A small wooden toy robot of 135 g stands on this base between steps, while two side legs swing past it. Measure from the centre line (x), the figure's face (y, rearward) and the table (z).

- Two uprights, 3 thick, stand at x = ±12.9 on z = 3. Each has tenons 8 wide and 2.8 long at y = -4 and 19, and a 1.3 mm slit rising from its lower edge at y = 7.5. Their toes reach y = -11.5.
- A back plate fills y = 27 to 30, with 6 mm tenons at x = ±13.
- A connector lies on top, over y = 46 to 52.
- The legs sweep outside x = ±32.
- The centre of mass is near y = 25, z = 40. The robot leans back as the legs carry it, so a long rear lands early.
- A hand presses with 50 N through a flat figure that stands at y = 0 to 3.
- Nothing may scratch the table.
- 20,000 a year, for dry classrooms.

The neighbours stand on z = 3 with 2.8 mm tenons, so 3 mm plywood fits, and a laser cuts outline and mortises in one pass. The mortises are 0.3 mm larger than the tenons each way.

The plate runs from 17 mm ahead of the face, past the toes, to 55 behind it. That puts 30 mm behind the centre of mass and just carries the connector; more length would only land earlier. At 48.5 mm wide it leaves almost 8 mm to each leg.

Tenons alone would let the plate drop when the legs lift the robot. Two 2 mm wood screws therefore go up into the uprights' slits at y = 7.5. Their 2.2 mm holes are drilled afterwards and countersunk from below to 4.4 mm, which keeps the 4 mm heads 0.2 mm off the table.

The corners have a 3 mm radius. The small stub on the front edge is left from the bridge that holds the plate in its sheet.

CAD program (FreeCAD, mm):

```python
"""Foot plate."""

import FreeCAD as App
import Part
from FreeCAD import Vector

PLY = 3
PLAY = 0.3  # a mortise over its tenon
NIB_W, NIB_H = 0.6, 0.2  # the stub of the bridge that holds a piece in the kit's sheet; it is cut round here
FOOT_SCREW = (2, 12)
UPRIGHT_IN = 11.4
UPRIGHT_X = UPRIGHT_IN + PLY / 2
BACK_Y = 27
PLATE_W, PLATE_R = 48.5, 3  # width and corner radius
FOOT_FRONT = 17
FOOT_REAR = 55  # just carries the connector; a longer rear would land earlier
FOOT_TENON, FOOT_TENON_YS = 8, (-4, 19)
FOOT_SCREW_Y = sum(FOOT_TENON_YS) / 2
SCREW_HOLE, HEAD_SUNK = 2.2, 0.2  # countersunk heads stay clear of the table
COUNTERSINK = 2 * (FOOT_SCREW[0] + HEAD_SUNK)
BACK_TENON, BACK_TENON_X = 6, 13
SIDES = (-1, 1)


def block(width, length, x, y):
    """A block as thick as the ply, centred on x, y."""
    return Part.makeBox(width, length, PLY, Vector(x - width / 2, y - length / 2, 0))


plate = block(PLATE_W, FOOT_FRONT + FOOT_REAR, 0, (FOOT_REAR - FOOT_FRONT) / 2)
plate = plate.makeFillet(PLATE_R, [e for e in plate.Edges if e.BoundBox.ZLength > PLY / 2])
plate = plate.fuse(block(NIB_W, 2 * NIB_H, 0, -FOOT_FRONT)).removeSplitter()

cuts = [block(PLY + PLAY, FOOT_TENON + PLAY, side * UPRIGHT_X, y) for side in SIDES for y in FOOT_TENON_YS]
cuts += [block(BACK_TENON + PLAY, PLY + PLAY, side * BACK_TENON_X, BACK_Y + PLY / 2) for side in SIDES]
for side in SIDES:  # for 2 mm wood screws
    foot = Vector(side * UPRIGHT_X, FOOT_SCREW_Y, 0)
    hole = Part.makeCylinder(SCREW_HOLE / 2, PLY, foot)
    sink = Part.makeCone(COUNTERSINK / 2, SCREW_HOLE / 2, (COUNTERSINK - SCREW_HOLE) / 2, foot)  # 90 degrees
    cuts.append(hole.fuse(sink))

for tool in cuts:
    plate = plate.cut(tool)

result = plate.removeSplitter()
Part.show(result)
```
